Front handle of a drive tray; it plugs and unplugs the drive. Datum: middle of the tray's front, in the plane of the handle's closed face; x right, y rearward, z up, mm.
- Pin: 2 mm, upright, at x -30.8, y 6.3, in a fork 11.1 wide; ears of radius 4.1. Opens 55°, to a stop in the fork.
- Cage wall: x -38.6 to -37.8. Pull and push on its bar, y 2.5 to 5.1, through a window 6 high; move the tray at least 4.5 against 45 N. Open, it leaves the window; the hook then lies in a slot in the tray, z ±2.5, x up to -31.4, y up to 16.
- Hand: 20 N at most, also as strength.
- Face: z ±7.2, x up to 22. Front block from y 2.9, recessed left of x 2, and to y 4.2 up to x 20.4; opening x 18.2 to 22.2, z ±2.4, free to y 8.8.
- Latch nose: from x 20.6, y 3.6 to 5.5, z ±2.2.
- Torsion spring round the pin, 3.4 across, 2.8 high.
- Lamp disc, 10 across, at x 10.2; five lights kept apart.
- Air: x -25 to 2.

500,000 a year, V-0.

The ratio comes first. A grip about 50 mm from the pin and a hook at 7.4 give 6.8:1, so 45 N needs 6.6 N plus friction. At 20 N the hook carries 135 N, which asks for a stiff plastic: PA6-GF30 V0, moulded with two slides.

The hook pulls on the bar's rear edge; a slanted heel pushes on its front and moves the tray 5.5. A shoulder on the hub meets the fork's stop.

For air the plate narrows to 7.2 high between x -23 and 2. Two ribs behind this waist restore strength, and the spring sits in the slit between them. At the waist's left end 820 N mm x 2.9 / 52 mm⁴ gives 46 MPa; at the worst place I estimate 56 MPa, half of yield.

The tongue has a lip that overlaps the latch nose by 1.1, and is tapered above and below so that it finds its opening. The disc's seat keeps a black floor 1.7 thick, with a separate hole for each light. A groove near the free end marks where to take hold.

The model, in CadQuery:

```python
"""Lever."""

import cadquery as cq

HALF_H, EDGE, ROOT_R, DRAFT = 7.2, 0.4, 0.3, 0.5
BACK = 14
PIVOT = (-30.8, 6.3)
EAR_R = 4.1
PIN_HOLE = 2.1
LEVER_X, LEVER_T, WAIST_X, WAIST_H = (-37.5, 21.7), 2.8, (-23.2, 1.6), 3.6
HUB_R, HUB_H, HOOK_H, SHANK_Y, SLIT_H = 2.7, 5.45, 2.2, (5.2, 7.7), 1.6
HOOK_OUT, HOOK_TIP, THROAT_X = (-40.9, 6.2), (-39, 11), -38.6
SHOULDER_X, NECK_X, GROOVE_X = -36.4, -35, (19, 19.7)
HEEL = [(LEVER_X[0], 0.6), (-35.6, 1.4), (NECK_X, LEVER_T)]  # its face lies nearly flat on the bar as it starts to push
LABEL_X, LABEL_H, LABEL_CORNER = (-33.8, -24.8), 6.1, 3
LENS_X, LENS_D, RING_R, RING_GAP, LENS_PLAY = 10.2, 10, (3.2, 4.4), 1.2, 0.1
MASK_T = 1.7
CENTRE_R = 1.4
SPINE_Z, SPINE_Y = (4.6, 6), 4.1
CATCH_X, CATCH_Y, CATCH_H, CATCH_T, CATCH_GAP, CATCH_LEAD = 20.4, 5.5, 2.2, 1.8, 0.3, 1


def block(x, y, z):
    """A box between two values on each axis."""
    size = [max(s) - min(s) for s in (x, y, z)]
    return cq.Workplane().box(*size, centered=False).translate((min(x), min(y), min(z)))


def across(y, x=0):
    """The plane at depth y, seen from the front."""
    return cq.Workplane("XZ", origin=(x, y, 0))


def ring_arcs(play=0):
    """The four arcs of the activity ring."""
    gap = RING_GAP - 2 * play
    return (
        cq.Sketch()
        .circle(RING_R[1] + play)
        .circle(RING_R[0] - play, mode="s")
        .rect(LENS_D, gap, mode="s")
        .rect(gap, LENS_D, mode="s")
    )


(left, right), slope, lip = LEVER_X, HALF_H - WAIST_H, CATCH_Y + CATCH_GAP
upper = [(right, HALF_H), (WAIST_X[1] + slope, HALF_H), (WAIST_X[1], WAIST_H), (WAIST_X[0], WAIST_H), (WAIST_X[0] - slope, HALF_H), (left, HALF_H)]
lever = (
    across(0)
    .polyline(upper + [(x, -z) for x, z in reversed(upper)])
    .close()
    .extrude(-LEVER_T)
    .faces("<Y")
    .edges("not <X")
    .chamfer(EDGE)
)

# Heel, and the scoop that clears the fork's ears
heel = (
    cq.Workplane()
    .polyline(HEEL + [(left, LEVER_T)])
    .close()
    .moveTo(*PIVOT)
    .circle(EAR_R + 0.3)
    .extrude(HALF_H, taper=-DRAFT)
    .mirror("XY", union=True)
)
lever = lever.cut(heel)

# Label field and grip groove
field = (
    across(0)
    .polyline([
        (LABEL_X[0], -LABEL_H),
        (LABEL_X[1] - LABEL_CORNER, -LABEL_H),
        (LABEL_X[1], LABEL_CORNER - LABEL_H),
        (LABEL_X[1], LABEL_H - LABEL_CORNER),
        (LABEL_X[1] - LABEL_CORNER, LABEL_H),
        (LABEL_X[0], LABEL_H),
    ])
    .close()
    .extrude(-0.25)
)
lever = lever.cut(field).cut(block(GROOVE_X, (0, 0.5), (-HALF_H, HALF_H)))

# Hub with its stop shoulder, and the cam hook
shoulder = (
    cq.Workplane()
    .polyline([(NECK_X, 2.4), (-33.5, 2.4), (-34, SHANK_Y[0]), (PIVOT[0], SHANK_Y[0]), (PIVOT[0], SHANK_Y[1]), (SHOULDER_X, SHANK_Y[1]), (SHOULDER_X, SHANK_Y[0])])
    .close()
    .extrude(HUB_H, taper=DRAFT)
    .mirror("XY", union=True)
)
hub = (
    cq.Workplane()
    .moveTo(*PIVOT)
    .circle(HUB_R)
    .extrude(HUB_H, taper=DRAFT)
    .mirror("XY", union=True)
)
hook = (
    cq.Workplane(origin=(0, 0, -HOOK_H))
    .polyline([HOOK_TIP, (THROAT_X, 10.8), (THROAT_X, SHANK_Y[1]), (NECK_X, SHANK_Y[1]), (NECK_X, LEVER_T), (-38, SHANK_Y[0]), (-40.5, SHANK_Y[0]), (HOOK_OUT[0], 5.6), HOOK_OUT])
    .radiusArc(HOOK_TIP, 22)
    .close()
    .extrude(2 * HOOK_H)
    .edges("|Z")
    .edges(cq.selectors.BoxSelector((THROAT_X - 1, 0, -1), (THROAT_X + 1, 8, 1)))
    .fillet(2 * ROOT_R)
)
lever = lever.union(shoulder).union(hub).union(hook)

# Two ribs run from the hub along the waist, with the spring between them, and on past the lamp disc
rib_h = WAIST_H - 0.2
ribs = (
    cq.Workplane(origin=(0, 0, -rib_h))
    .polyline([(-29.5, 4.5), (-27.4, 2.4), (WAIST_X[1], 2.4), (WAIST_X[1], SPINE_Y), (-22, 5), (PIVOT[0], 8.2)])
    .close()
    .extrude(2 * rib_h)
)
(inner, outer), end = SPINE_Z, CATCH_X - CATCH_T
spines = (
    across(LEVER_T)
    .polyline([(WAIST_X[1], SLIT_H), (6, inner), (end, inner), (end, outer), (4.4, outer), (WAIST_X[1], rib_h)])
    .close()
    .extrude(LEVER_T - SPINE_Y)
    .mirror("XY", union=True)
)
pin = cq.Workplane(origin=(*PIVOT, -HALF_H)).circle(PIN_HOLE / 2).extrude(2 * HALF_H)
lever = (
    lever.union(ribs)
    .union(spines)
    .cut(block((PIVOT[0] - HUB_R, WAIST_X[1]), (LEVER_T, BACK), (-SLIT_H, SLIT_H)))
    .cut(pin)
)

# Tongue with a ramped lip for the latch, tapered above and below to find its opening
tongue = (
    cq.Workplane(origin=(0, 0, -CATCH_H))
    .polyline([(end, LEVER_T), (CATCH_X, LEVER_T), (CATCH_X, lip), (right, lip), (right, lip + 0.5), (right - 1.5, lip + 2), (end, lip + 2)])
    .close()
    .extrude(2 * CATCH_H)
)
lead = (
    cq.Workplane("YZ", origin=(right, 0, 0))
    .polyline([(lip + 0.5, CATCH_H), (lip + 2, CATCH_H - CATCH_LEAD), (lip + 2, CATCH_H)])
    .close()
    .extrude(end - right)
    .mirror("XY", union=True)
)
lever = lever.union(tongue.cut(lead))

# Seat of the lamp disc; its black floor keeps the five lights apart
seat = across(0, LENS_X).circle(LENS_D / 2 + LENS_PLAY).extrude(MASK_T - LEVER_T)
lights = (
    across(0, LENS_X)
    .placeSketch(ring_arcs(LENS_PLAY).circle(CENTRE_R + LENS_PLAY))
    .extrude(-LEVER_T)
)
result = lever.cut(seat).cut(lights)
```
